Four wires, a bundle about 5 mm thick, leave the end of a robot's left upper arm and must reach the middle of its elbow drive. They have to be covered on the way, since the robot falls on its arms.

Datum: elbow axis at x = 0, z = 0; y outward from the arm's middle plane, z up the arm; mm.
- The arm's neck is centred on x = −16. Its cover ends at y = 15.2, and the wires come out there just above z = 53.
- The elbow yoke has a flat top at z = 53 and a cheek whose outer face is at y = 57, rounded to radius 39 about the axis.
- A rubber grip on the yoke's top holds the wires. It is 8.2 wide and 6 high, centred on x = −16, from y = 31 to y = 37.
- The wires enter the cheek by an 18 mm hole on the axis. Round it, screw heads on a 40 mm circle, 7 in diameter, stand 1 proud.
- M3 threads in the cheek at x = ±28, z = 0.
- Nothing here moves against the yoke. 30 a year.

The wires turn two corners, so the duct is a lid with three stretches: across the yoke's top, down the cheek, and into a round cap over the axis. The yoke itself closes the open side, and the wires can be laid before the duct goes on.

The channel is 16 mm wide and 7.5 mm deep on the cheek, 14 mm high on the top, so a 5 mm bundle has slack to turn in. Outside it is 22 mm wide, with 3 mm side walls and 1.5 to 2 mm over the wires.

The cap is 66 mm across and 9 mm high. A recess of 48 mm, 2 mm deep, clears the proud screw heads, which reach to 47 mm. Two M3 screws at ±28 mm hold the whole piece. It seats on the cheek alone: its underside is 0.5 mm above the yoke's top, and its end, at y = 16, is 0.8 mm from the arm's cover, which is printed too. Such prints scatter by about 0.3 mm each, before paint, so with gaps of 0.1 and 0.3 mm the duct could bear on the yoke's top or the cover instead.

Such a bent, hollow shape in this number is printed in PA12 powder and painted.

The part in build123d (millimetres):

```python
"""Left elbow duct."""

from functools import cache
from build123d import *

CLEAR = {2: 2.4, 2.5: 2.9, 3: 3.4, 4: 4.5, 5: 5.5, 6: 6.6}
HEAD = {2: 3.8, 2.5: 4.5, 3: 5.5, 4: 7, 5: 8.5, 6: 10}
DOWN = (Align.CENTER, Align.CENTER, Align.MAX)
CUT = Mode.SUBTRACT
ELBOW_X = 16
ARM_NECK_HALF = 13
ELBOW_HALF = 50
ELBOW_CHEEK_T = 7
ELBOW_BASE = (42, 53)
DUCT_SCREWS = [(-28, 0), (28, 0)]


def facing(origin, normal, x_dir=None):
    """The plane through origin that looks along normal."""
    return Plane(origin, x_dir=x_dir or ((0, 1, 0) if abs(normal[0]) > 0.99 else (1, 0, 0)), z_dir=normal)


def side(y):
    """A sketch plane with x and z as its two ways; it looks toward -y."""
    return Plane.XZ.offset(-y)


def front(x):
    """A sketch plane with y and z as its two ways; it looks toward +x."""
    return Plane.YZ.offset(x)


def spots(plane, points, flip=False):
    """Places on a plane, their z out of it, or into it if flipped."""
    return [plane.location * Pos(*p) * Rot(180 * flip, 0, 0) for p in points]


def outline(plane, corners):
    """A closed sketch through corners (u, v) or (u, v, radius)."""
    with BuildSketch() as sketch:
        points = [c[:2] for c in corners]
        turning = sum(a[0] * b[1] - a[1] * b[0] for a, b in zip(points, points[1:] + points[:1]))
        Polygon(*(points if turning > 0 else points[::-1]), align=None)
        for u, v, radius in (c for c in corners if len(c) > 2):
            fillet(sketch.vertices().sort_by_distance((u, v, 0))[0], radius)
    return plane * sketch.sketch


def slab(plane, corners, thickness, mode=Mode.ADD):
    extrude(outline(plane, corners), thickness, mode=mode)


def turned(corners, at=Plane.XY, mode=Mode.ADD):
    """Revolves a section of (diameter, z) or (diameter, z, corner radius) about the z axis of a plane."""
    revolve(at * outline(Plane.XZ, [(c[0] / 2, *c[1:]) for c in corners]), Axis(at.origin, at.z_dir), mode=mode)


def holes(places, d, depth, lead=0):
    with Locations(*places):
        Cylinder(d / 2, depth, align=DOWN, mode=CUT)
        if lead:
            Cone(d / 2, d / 2 + lead, lead, align=DOWN, mode=CUT)


def screw_holes(places, m, grip, above=0):
    """Clearance holes under the heads' seats, and counterbores above them."""
    holes(places, CLEAR[m], grip)
    if above:
        holes([p * Pos(0, 0, above) for p in places], HEAD[m] + 1, above)


@cache
def make_elbow_duct(s):
    """Leads the wires from the arm's neck round the yoke to the elbow's axis."""
    if s < 0:
        return mirror(make_elbow_duct(1), Plane.XZ)
    y, z = ELBOW_HALF + ELBOW_CHEEK_T, ELBOW_BASE[1]
    with BuildPart() as duct:
        turned([(0, 0), (66, 0), (66, 3), (54, 9, 3), (0, 9)], facing((0, y, 0), (0, 1, 0)))
        slab(side(y + 9), [(-11, 0), (11, 0), (11 - ELBOW_X, z - 8), (11 - ELBOW_X, z), (-11 - ELBOW_X, z), (-11 - ELBOW_X, z - 8)], 9)
        slab(front(-ELBOW_X - 11), [(ARM_NECK_HALF + 3, z + 0.5), (y, z + 0.5), (y, z), (y + 9, z), (y + 9, z + 16, 5), (ARM_NECK_HALF + 3, z + 16)], 22)  # clear of yoke and arm cover, so it seats on the cheek alone
        holes([facing((0, y, 0), (0, -1, 0)).location], 48, 2)
        holes([facing((0, y, 0), (0, -1, 0)).location], 30, 7.5)
        slab(side(y + 7.5), [(-8, 0), (8, 0), (8 - ELBOW_X, z - 8), (8 - ELBOW_X, z), (-8 - ELBOW_X, z), (-8 - ELBOW_X, z - 8)], 7.5, CUT)
        slab(front(-ELBOW_X - 8), [(0, z - 1), (y + 7.5, z - 1), (y + 7.5, z + 14, 4), (0, z + 14)], 16, CUT)
        screw_holes(spots(side(y + 2), DUCT_SCREWS, True), 3, 2, 8)
    return duct.part


result = make_elbow_duct(1)
```
